- Closes the end of a rodless cylinder's table against dust, and locates a steel stopper and a rubber scraper.
- Datum: x outward from the table's end face, y across, z from the mounting face.
- Table: 40 wide at z 54, 42 at z 41; M3 threads at y ±15, z 46.5.
- Stopper: flange 39.6 x 9 x 2, back at x 2.5, centred on z 46.5. Behind it a 5 mm high rib with 7 mm bosses at the screws reaches the table; a 0.5 mm fillet runs round its root at the flange. Blows of 3.4 kN must not load the cover.
- Scraper: 16 wide, 1 thick, behind the flange up to z 43.6; to be squeezed about 0.15.
- Sheet cover on the table: 17.4 inside, underside at z 53.3.
- Barrel below: band top z 36.95; tracks from z 37.1 at y 8.3 to 38.3 at y 17.5.
- Room: a fixed nut comes to x 6.
- 6,000 a year.

It has many small locating faces and no load, so it is moulded in acetal and parted at the face that meets the table.

The wall is 2.4 ±0.05 mm thick, and the stopper's rib 2.5 deep. A window shaped like rib and bosses, 0.4 mm larger all round at the flange, lets them through to the table. The rib rests on the table, the flange stays at least 0.05 mm off the wall, and blows go past the cover. A wall as thick as the rib is deep wouldn't be sure: moulded 0.05 mm too thick, it would keep the rib off the table and take the blows, and the fillet at the rib's root would just touch the window's edge. With the thinner wall the fillet clears the edge of a centred window by at least 0.04 mm, and it pushes an off-centre cover back as the screws are tightened. The squeezed scraper keeps the cover against the table.

In front, a groove 10 mm high takes the 9 mm flange. The brow above it is 5.5 mm deep, which leaves 0.5 mm to the nut. The sill below is cut to 3.5 mm.

The scraper's pocket is 16.2 mm wide and 0.75 deep, with its floor at x 1.65. With the 0.1 mm between wall and flange that leaves 0.85, so tightening the screws squeezes the 1 mm rubber by 0.15.

The lower edge follows the barrel 0.4 mm above its tracks and 0.35 above the band. A tongue 16.4 mm wide and 1.5 mm long goes under the sheet cover and supports its end. Outer walls have 1° of draft, and the window 5°.

The part in CadQuery (millimetres):

```python
"""End cover. Origin: under the table's end face."""

import math

import cadquery as cq

WING_Y = 20
WING_Z = 38.3
TRACK_Y, TRACK_Z = (8.3, 17.5), 37.1  # the bearing faces rise outward from TRACK_Z to WING_Z
BAND_W, BAND_T, BAND_Z = 16, 0.15, 36.8
TABLE_TOP_W = 40
TABLE_W = 42
SKIRT_Z = 41
LID_T = 0.5
LID_Z = 53.8
COVER_T, COVER_WALL, COVER_SILL, COVER_GAP, COVER_R = 5.5, 2.4, 3.5, 0.4, 0.5  # the wall, +-0.05, is thinner than the stopper's rib is deep
COVER_SCREW_Y, COVER_SCREW_Z = 15, 46.5
COVER_PILOT = (1.5, 16.4, 1.6)
STOPPER_H = 9
STOPPER_RIB_H = 5
STOPPER_RIB_L = 2.5  # from the table to the flange's back
STOPPER_BOSS_D, STOPPER_BLEND_R, STOPPER_RIB_PLAY = 7, 3.5, 0.4  # the rib ends in a boss round each screw
SCRAPER_T = 1
DRAFT = 1


def symmetric(half):
    return half + [(-y, z) for y, z in reversed(half)]


def stopper_rib(x, play=0):
    """A bar between two screw bosses, blended into them."""
    h = STOPPER_RIB_H / 2 + play
    boss_r = STOPPER_BOSS_D / 2 + play
    blend_r = STOPPER_BLEND_R - play
    reach, rise = boss_r + blend_r, h + blend_r  # from the screw to the blend's centre
    run = math.sqrt(reach**2 - rise**2)
    bar_y = COVER_SCREW_Y - run
    boss_y, boss_z = COVER_SCREW_Y - run * boss_r / reach, rise * boss_r / reach
    end_y = COVER_SCREW_Y + boss_r
    return (
        cq.Workplane("YZ", origin=(x, 0, COVER_SCREW_Z))
        .moveTo(-bar_y, -h)
        .lineTo(bar_y, -h)
        .tangentArcPoint((boss_y, -boss_z), relative=False)
        .threePointArc((end_y, 0), (boss_y, boss_z))
        .tangentArcPoint((bar_y, h), relative=False)
        .lineTo(-bar_y, h)
        .tangentArcPoint((-boss_y, boss_z), relative=False)
        .threePointArc((-end_y, 0), (-boss_y, -boss_z))
        .tangentArcPoint((-bar_y, -h), relative=False)
        .close()
        .val()
    )


window = cq.Solid.makeLoft([
    stopper_rib(0, STOPPER_RIB_PLAY - COVER_WALL * math.tan(math.radians(5 * DRAFT))),
    stopper_rib(COVER_WALL, STOPPER_RIB_PLAY)], True)
face = symmetric([
    (TRACK_Y[0] - 1, BAND_Z + BAND_T + 0.35), (TRACK_Y[0] - 0.5, TRACK_Z + COVER_GAP), (TRACK_Y[1], WING_Z + COVER_GAP),
    (WING_Y - 0.5, WING_Z + COVER_GAP), (TABLE_W / 2, SKIRT_Z), (TABLE_TOP_W / 2, LID_Z - 0.4), (TABLE_TOP_W / 2 - 0.4, LID_Z)])
back = cq.Workplane("YZ").polyline(face).close()
front = (
    cq.Workplane("YZ", origin=(COVER_T, 0, 0))
    .polyline(face)
    .close()
    .offset2D(-COVER_T * math.tan(math.radians(DRAFT)), "intersection")
)
cover = cq.Workplane(obj=cq.Solid.makeLoft([back.val(), front.val()], True))

# groove for the stopper
groove = (
    cq.Workplane("XY")
    .box(COVER_T, 2 * TABLE_W, STOPPER_H + 2 * COVER_R, centered=(False, True, True))
    .edges("|Y")
    .fillet(COVER_R)
    .translate((COVER_WALL, 0, COVER_SCREW_Z))
)
cover = cover.cut(groove)

# the sill under it is shorter than the brow
cover = cover.cut(
    cq.Workplane("XY", origin=(COVER_SILL, 0, 0))
    .box(COVER_T, 2 * TABLE_W, COVER_SCREW_Z, centered=(False, True, False))
)

# the stopper squeezes the scraper in this pocket
cover = cover.cut(
    cq.Workplane("XY", origin=(STOPPER_RIB_L - SCRAPER_T + 0.15, 0, 0))
    .box(COVER_T, BAND_W + 0.2, COVER_SCREW_Z, centered=(False, True, False))
)

# pilot under the top cover
cover = cover.union(
    cq.Workplane("XY", origin=(-COVER_PILOT[0], 0, LID_Z - LID_T - 0.1 - COVER_PILOT[2]))
    .box(*COVER_PILOT, centered=(False, True, False))
)

cover = cover.cut(cq.Workplane(obj=window))  # for the stopper's rib

result = cover
```
